Air from two suction pads rises through two turning hubs and has to reach one fan between them. Datum: midway between the hubs, top of the gear lids z = 0; mm.

1. Hubs: 25 across, at y ±75, ending at z 3.4. Each is sealed by a bought lip seal 25 x 32 x 4.
2. The gear lids, 1.6 thick, have a 35.25 hole round each hub. Both drives float by 0.15 until this part sets their spacing.
3. A flat lid with the fan's inlet closes the top at z 9.3, on a foam gasket 1.5 thick that wants squeezing by a third.
4. Chassis posts at (±27, ±33), tops at z 6.7, carry fan and duct.
5. A tank lies below z -0.6. Gear hoods begin 20.7 from each hub's axis.
6. Flow 1.9 l/s from each hub, damp, at 2.9 kPa suction.
7. 60,000 a year.

The part is a long trough, open at the top, so one ABS moulding with a plain core makes it. Walls are 1.6 mm. The inside is 33 mm wide and 7.7 mm high under the lid. At 1.9 l/s the air moves at 7.5 m/s, with a dynamic pressure of only about 34 Pa.

Under each end a socket of 35.2 mm enters the gear lid's hole with 0.05 mm of play. The two sockets are in one piece, so they set the drives 150 mm apart. Each holds its lip seal, pressed in from below, which keeps seal and hub on one axis.

A flange of 19.7 mm radius carries the gasket and clears the gear hoods. Screw bosses stand 1 mm above it and stop the lid there, which squeezes the 1.5 mm foam by a third however hard the screws are driven. Four ears rest on the chassis posts and let the fan's long screws through.

CAD program (CadQuery, mm):

```python
"""Duct. Here the top of the gear lids is z = 28.2, so heights are 28.2 more than in the brief; x and y are the same."""

from math import atan2, degrees, hypot, radians, tan
import cadquery as cq

DRAFT = 1
LEAST_DRAFT = 0.6
CORNER_R = 0.8
SCREW = 2.6  # thread-forming screws
PILOT = 2.05
LEAD = 0.3
DISC_Y = 75
SEAL_D, SEAL_W = 32, 4  # lip seal 25 x 32 x 4
Z_HUB_TOP = 31.6
PRESS = 0.04
Z_CASE = 26.6
Z_GEAR_LID = 28.2
EAR_R = 3.4
DRIVES = [(0, DISC_Y), (0, -DISC_Y)]
DUCT_R, DUCT_WALL, FLANGE_R, SOCKET_R = 18.15, 1.6, 19.7, 17.6
Z_DUCT = 36.5
Z_DUCT_LID = 37.5
DUCT_SCREWS = [(s * x, s * (DISC_Y + y)) for s in (1, -1) for x, y in ((23, -3), (-16.3, 16.3))]
FAN_SCREWS = [(x, y) for x in (27, -27) for y in (33, -33)]


def lean(height, draft=DRAFT):
    return abs(height) * tan(radians(draft))


def level(z):
    return cq.Workplane("XY").workplane(offset=z)


def drafted(r, z0, z1):
    """A duct shape that has its outline at z0 and narrows toward z1."""
    end_r = r - lean(z1 - z0)
    return (
        level(z0)
        .slot2D(2 * (DISC_Y + r), 2 * r, 90)
        .workplane(offset=z1 - z0)
        .slot2D(2 * (DISC_Y + end_r), 2 * end_r, 90)
        .loft(ruled=True)
    )


floor, flange = Z_GEAR_LID + DUCT_WALL, Z_DUCT - DUCT_WALL

duct = drafted(DUCT_R, Z_DUCT, Z_GEAR_LID).union(
    level(flange).slot2D(2 * (DISC_Y + FLANGE_R), 2 * FLANGE_R, 90).extrude(DUCT_WALL)
)
inside = (DUCT_R + FLANGE_R) / 2
duct = duct.edges(
    cq.selectors.BoxSelector(
        (-inside, -DISC_Y - inside, flange - 0.1),
        (inside, DISC_Y + inside, flange + 0.1),
        boundingbox=True,
    )
).fillet(CORNER_R)

# ears
duct = duct.union(
    level(flange).pushPoints([(0, 33), (0, -33)]).slot2D(2 * (27 + EAR_R), 2 * EAR_R).extrude(DUCT_WALL)
)
for x, y in DUCT_SCREWS:
    axis = DISC_Y if y > 0 else -DISC_Y
    duct = duct.union(
        level(flange)
        .center(0.85 * x, axis + 0.85 * (y - axis))
        .slot2D(0.3 * hypot(x, y - axis) + 6, 6, degrees(atan2(y - axis, x)))
        .extrude(DUCT_WALL)
    )

duct = duct.cut(drafted(DUCT_R - DUCT_WALL, Z_DUCT, floor).faces("<Z").edges().fillet(CORNER_R))

# the seals' sockets, which the gear lids centre
socket = level(Z_CASE).circle(SOCKET_R).extrude(Z_HUB_TOP - Z_CASE).faces("<Z").edges().chamfer(0.3)
seal_r, half = SEAL_D / 2 - PRESS, lean(SEAL_W, LEAST_DRAFT) / 2
bore = (
    cq.Workplane("XZ")
    .polyline(
        [
            (0, Z_CASE),
            (seal_r + half + LEAD, Z_CASE),
            (seal_r + half, Z_CASE + LEAD),
            (seal_r - half, Z_CASE + SEAL_W),
            (SEAL_D / 2 - 2, Z_CASE + SEAL_W),
            (SEAL_D / 2 - 2, Z_HUB_TOP),
            (0, Z_HUB_TOP),
        ]
    )
    .close()
    .revolve(360, (0, 0, 0), (0, 1, 0))
)
for x, y in DRIVES:
    duct = duct.union(socket.translate((x, y, 0))).cut(bore.translate((x, y, 0)))

# screw pads and bosses
duct = (
    duct.union(level(Z_DUCT).pushPoints(FAN_SCREWS).circle(2.8).extrude(Z_DUCT_LID - Z_DUCT))
    .union(level(Z_DUCT).pushPoints(DUCT_SCREWS).circle(2.7).extrude(Z_DUCT_LID - Z_DUCT))
    .union(level(flange).pushPoints(DUCT_SCREWS).circle(2.7).extrude(floor - flange, taper=DRAFT))
)

result = (
    duct.faces(">Z")
    .workplane(origin=(0, 0, Z_DUCT_LID))
    .pushPoints(FAN_SCREWS)
    .hole(SCREW + 0.3)
    .pushPoints(DUCT_SCREWS)
    .cskHole(PILOT, PILOT + 2 * LEAD, 90)
)
```
